- The part encloses a board of light sensors under an aluminium deck. Stray light and electrical noise must stay out.
- Datum: deck underside, at the middle of the board. The board is 64 × 104 mm with square corners, and its lower face hangs 6.6 mm down, with parts and screw heads below it.
- M3 threads in the deck at x = 0, y = ±59.
- One lead goes down from the board at x = −22, y = 0. It must pass with its plug on, through a split oblong grommet for a 34 × 12 mm hole.
- A motor's flank stands at x = −41.
- The part must be earthed on the deck. The deck is anodised, but its underside is left bare where the part bears.
- Quantity: 300 a year.

A folded box has open corners, and sensors this sensitive would see them. So I mill the shield from one piece of 6061 and anodise it black. Its rim is masked and stays bare, and lies flat on the deck: that joint keeps light out and earths the box.

Outside it measures 74 × 128 × 24 mm. The side walls are 3 mm, which leaves 4 mm to the motor. The end walls are 10 mm, because the two long screws run through them. The pocket, 68 × 108 mm, clears the board by 2 mm all round. Its 5.5 mm corner radius lets a stout cutter go 21 mm deep and still misses the board's square corners by 0.5 mm.

Below the board 14 mm stay free for parts and plug. The lead leaves through a 34 × 12 mm slot in the 3 mm floor.

The part in build123d (millimetres):

```python
"""Detector shield. A black box that keeps light and noise off the detector board; its rim is left bare, and earthed on the deck. Origin on the deck's underside."""

from build123d import *

SHIELD_SIZE, SHIELD_ROOM, SHIELD_HIGH, SHIELD_FLOOR, SHIELD_SCREWS = (74, 128), (68, 108), 24, 3, [(0, -59), (0, 59)]
SHIELD_WAY = (34, 12)
PLUGS = {
    "control": {"supply": (-34, -72), "compressor": (-8, -73), "block heater": (4, -73), "block sensor": (15, -73), "coolant sensor": (25, -73), "cooler": (37, -73),
                "Y motor": (-49, -40), "mixer": (-49, 0), "X motor": (-49, 40), "computer": (49, 15), "detector": (49, -22),
                "X home": (-38, 73), "Y home": (-27, 73), "hood": (-16, 73), "carriage": (5, 72), "pressure": (27, 73), "bleed": (38, 73)},
    "cooler": {"supply": (-22, -21), "button": (-33, -4), "level light": (-33, 8), "lamp": (-22, 23), "fan": (-11, 23), "pump": (0, 23), "Peltier": (20, 22), "control": (33, -8)},
    "carriage": {"control": (-8, 0), "heater": (-7, -23), "sensor": (-7, 23), **{f"valve {k + 1}": (11, (k - 2.5) * 8.5) for k in range(6)}},
    "detector": {"control": (-22, 0)}, "keypad": {"computer": (0, 0)}}
CUT = Mode.SUBTRACT
CLEAR = {2: 2.4, 3: 3.4, 4: 4.5, 5: 5.5, 8: 8.5}


def cut_circles(points, d):
    with Locations(*points):
        Circle(d / 2, mode=CUT)


with BuildPart() as shield:
    with BuildSketch():
        RectangleRounded(*SHIELD_SIZE, 6)
        cut_circles(SHIELD_SCREWS, CLEAR[3])
        with Locations(PLUGS["detector"]["control"]):  # passes the lead with its plug
            SlotOverall(*SHIELD_WAY, rotation=90, mode=CUT)
    extrude(amount=-SHIELD_HIGH)
    with BuildSketch():
        RectangleRounded(*SHIELD_ROOM, 5.5)
    extrude(amount=SHIELD_FLOOR - SHIELD_HIGH, mode=CUT)

result = shield.part
```
